If the upper wheel of a lapping machine jams, three pins have to part before the drive is damaged. They stand at 55 mm radius in 7.00 mm reamed holes through a steel collar 8 mm thick and a steel ring 16 mm thick, which lie face to face; they must carry the drive's 700 N m peak together and let go at about 1,500 N m. They are fitted from the collar's side, must not drop through, and should leave the reamed holes fit for the next set; 120 are needed a year, plus spares.

Brass is much softer than the collar and ring, so the pin gives way and the holes keep their shape. With a shear strength of 235 MPa, three 7 mm pins part at 3 x 38.5 mm² x 235 MPa x 0.055 m = about 1,500 N m, twice the peak.

The shank is plain, with no notch. The two steel faces touch, so they cut the pin in one plane and leave no gap for it to bend in. A press in the 7.00 mm holes keeps it from rattling when the load changes; the shank is 7.01 mm across and goes in with about 4.5 kN. At 7.04 mm the press squeezes the brass to its yield, about 310 MPa; at a friction of 0.1 the shank then needs 3.14 x 7 mm x 20 mm x 310 MPa x 0.1 = about 13.6 kN to go home, and it crushes at 38.5 mm² x 310 MPa = about 11.9 kN.

A head 10 mm across and 2 mm thick rests on the collar and sets the depth. The shank is 20 mm long: 8 mm in the collar and 12 mm in the ring, 4 mm short of the ring's far face. A 0.3 mm chamfer starts it in the hole.

CAD program (OpenSCAD, mm):

```openscad
// Shear pin. The three are cut between collar and ring, with no gap to bend in, at about 1500 N m; the drive's peak is 700.

$fn = 96;

TIGHT = 0.01;  // on the diameter; at 0.04 the brass yields and the shank crushes on its way in
DRIVE_RING_T = 16;
COLLAR_T = 8;
SHEAR_PIN_D = 7;

lead = 0.3;
head_t = 2;
head_r = (SHEAR_PIN_D + 3) / 2;
pin_r = (SHEAR_PIN_D + TIGHT) / 2;
pin_l = COLLAR_T + DRIVE_RING_T - 4;

// Steps with a lead-in on each edge.
module shaft() {
    rotate_extrude()
        polygon([
            [0, -head_t],
            [head_r - lead, -head_t],
            [head_r, -head_t + lead],
            [head_r, -lead],
            [head_r - lead, 0],
            [pin_r, 0],
            [pin_r, pin_l - lead],
            [pin_r - lead, pin_l],
            [0, pin_l]
        ]);
}

shaft();
```
